Design the input shaft of a belt-driven joint reducer. Cables need 36 mm clear right through it. Depths from the output face, which the shaft may not touch or pass:
- z 1 to 6: lip seal for a 45 shaft, 57 outside.
- z 9.3 to 15.4 and 56.6 to 62.7: support rollers, 4 x 6, in 56 bores. Each bore has a rib at its outer end, and the rollers must also locate the shaft endways.
- z 30.5 and 41.5: centres of two discs, which the shaft pushes round 0.5 off the axis, in opposite directions. Each is bored 61 and runs on 5 x 8 rollers. In an emergency each pushes back with 14.5 kN, square to its throw.
- z 67.5 to 74.5: lip seal for a 48 shaft, fitted last from behind.
- From z 75, ending by z 95: a pulley bored 48, with eight M3 on a 42 circle.

Speed is 2,000 rpm. 600 a year.

Four roller rows run directly on the shaft, so it is 16MnCr5, turned from tube, carburised and ground: hard tracks over a tough core.

The eccentrics are 61 − 2 × 5 = 51 across. Their low side lies at radius 25, so the 49.8 shoulders beside them, radius 24.9, let the filled roller rows slide on. Those shoulders stand 0.9 above the 48 journals and catch the support rollers' ends, which locates the shaft. A 49 neck, 1.5 long between the eccentrics and 3 beside them, gives the wheel run-out.

Strength is not the limit. The two pushes leave 14.5 × 11 / 47.3 = 3.4 kN on each support, and about 5 MPa of bending in the necks beside the eccentrics.

A cone behind the front seal leads the journal into its rollers. At the rear, a 20 degree cone down to 45.6 opens the seal's lip. It leaves only 0.3 outside the M3 holes at the end face. Carburised, that rim would harden right through and crack, so the cone, the end face and the holes are masked with stop-off paste before carburising.

The model, in CadQuery:

```python
"""Hollow shaft."""

import math
import cadquery as cq

THROW = 0.5  # of each eccentric
PLAY = 0.1  # end play of each face in the stack
EDGE = 0.5  # chamfer of rims and lead-ins
BREAK = 0.3  # chamfer of small rims
MIDDLE = 36
RIB_W = 22
RIB_Z = MIDDLE - RIB_W / 2
FRONT_SEAL = (45, 57, 5)
SEAL_LEAD_D, SEAL_LEAD_ANGLE = 45.6, 20  # the cone that opens the rear seal's lip
BORE_D, BORE_EDGE = 36, 0.8
SHAFT_Z = 0.5  # its front end stays clear of what is bolted to the output face
SHAFT_D, SHAFT_END_Z = 48, 89  # h6, takes the pulley
SHAFT_STEP_Z, SHAFT_LEAD = 6.3, 2.5  # a cone leads the front journal into its rollers
CAM_D = 51
CAM_NECK_D, CAM_NECK_W = 49, 1.5  # run-out between the eccentrics, and twice as wide beside them
PULLEY_CIRCLE, PULLEY_HOLES, PULLEY_THREAD, PULLEY_DEPTH = 42, 8, 3, 6
SHORT_L = 6
SUPPORT_Z = 9.3
THRUST_Z, THRUST_D = SUPPORT_Z + SHORT_L + PLAY, 49.8  # the eccentric rows slide on over the shoulder
PITCH = {3: 0.5, 4: 0.7, 5: 0.8, 6: 1}  # ISO coarse threads


def behind(z):
    """The depth of the same face in the rear half of the stack."""
    return 2 * MIDDLE - z


def section(corners):
    """Half a turned section, from (diameter, z) corners."""
    return cq.Workplane("XZ").polyline([(d / 2, z) for d, z in corners]).close()


def point_length(d):
    """Height of a 118 degree drill point."""
    return d / 2 / math.tan(math.radians(59))


def drill_depth(d, depth):
    """A blind thread is drilled three pitches deeper."""
    return depth + 3 * PITCH[d]


def blind_hole(d, depth):
    """A tapped blind hole from z = 0 toward -z, with its drill point."""
    core, floor = d - PITCH[d], drill_depth(d, depth)
    corners = [(0, 0), (d, 0), (d, -depth), (core, -depth), (core, -floor), (0, -floor - point_length(core))]
    return section(corners).revolve(360, (0, 0, 0), (0, 1, 0))


CAM_L, CAM_GROOVE_Z = RIB_W / 2 - CAM_NECK_W / 2, RIB_Z - 2 * CAM_NECK_W
SHAFT_FRONT = [(FRONT_SEAL[0] - 2 * EDGE, SHAFT_Z), (FRONT_SEAL[0], SHAFT_Z + EDGE), (FRONT_SEAL[0], SHAFT_STEP_Z),
               (SHAFT_D, SHAFT_STEP_Z + SHAFT_LEAD), (SHAFT_D, THRUST_Z), (THRUST_D, THRUST_Z), (THRUST_D, CAM_GROOVE_Z)]
SHAFT_REAR = [(THRUST_D, behind(CAM_GROOVE_Z)), (THRUST_D, behind(THRUST_Z)), (SHAFT_D, behind(THRUST_Z)),
              (SHAFT_D, SHAFT_END_Z - (SHAFT_D - SEAL_LEAD_D) / 2 / math.tan(math.radians(SEAL_LEAD_ANGLE))), (SEAL_LEAD_D, SHAFT_END_Z)]
SHAFT_INSIDE = [(BORE_D + 2 * BORE_EDGE, SHAFT_Z), (BORE_D, SHAFT_Z + BORE_EDGE), (BORE_D, SHAFT_END_Z - BORE_EDGE), (BORE_D + 2 * BORE_EDGE, SHAFT_END_Z)]

shaft = section(
    [*SHAFT_FRONT, (CAM_NECK_D, CAM_GROOVE_Z), (CAM_NECK_D, behind(CAM_GROOVE_Z)), *SHAFT_REAR, *SHAFT_INSIDE[::-1]]
).revolve(360, (0, 0, 0), (0, 1, 0))

for side, z in ((1, RIB_Z), (-1, behind(RIB_Z) - CAM_L)):
    cam = (
        cq.Workplane("XY", origin=(0, 0, z))
        .moveTo(side * THROW, 0).circle(CAM_D / 2)
        .moveTo(0, 0).circle(BORE_D / 2)
        .extrude(CAM_L)
    )
    shaft = shaft.union(cam)

# the rims of the eccentrics are the largest circles
shaft = shaft.edges("%CIRCLE").edges(cq.selectors.RadiusNthSelector(-1)).chamfer(BREAK)

hole = blind_hole(PULLEY_THREAD, PULLEY_DEPTH).val()
holes = (
    cq.Workplane("XY", origin=(0, 0, SHAFT_END_Z))
    .polarArray(PULLEY_CIRCLE / 2, 0, 360, PULLEY_HOLES)
    .eachpoint(lambda loc: hole.moved(loc))
)

result = shaft.cut(holes)
```
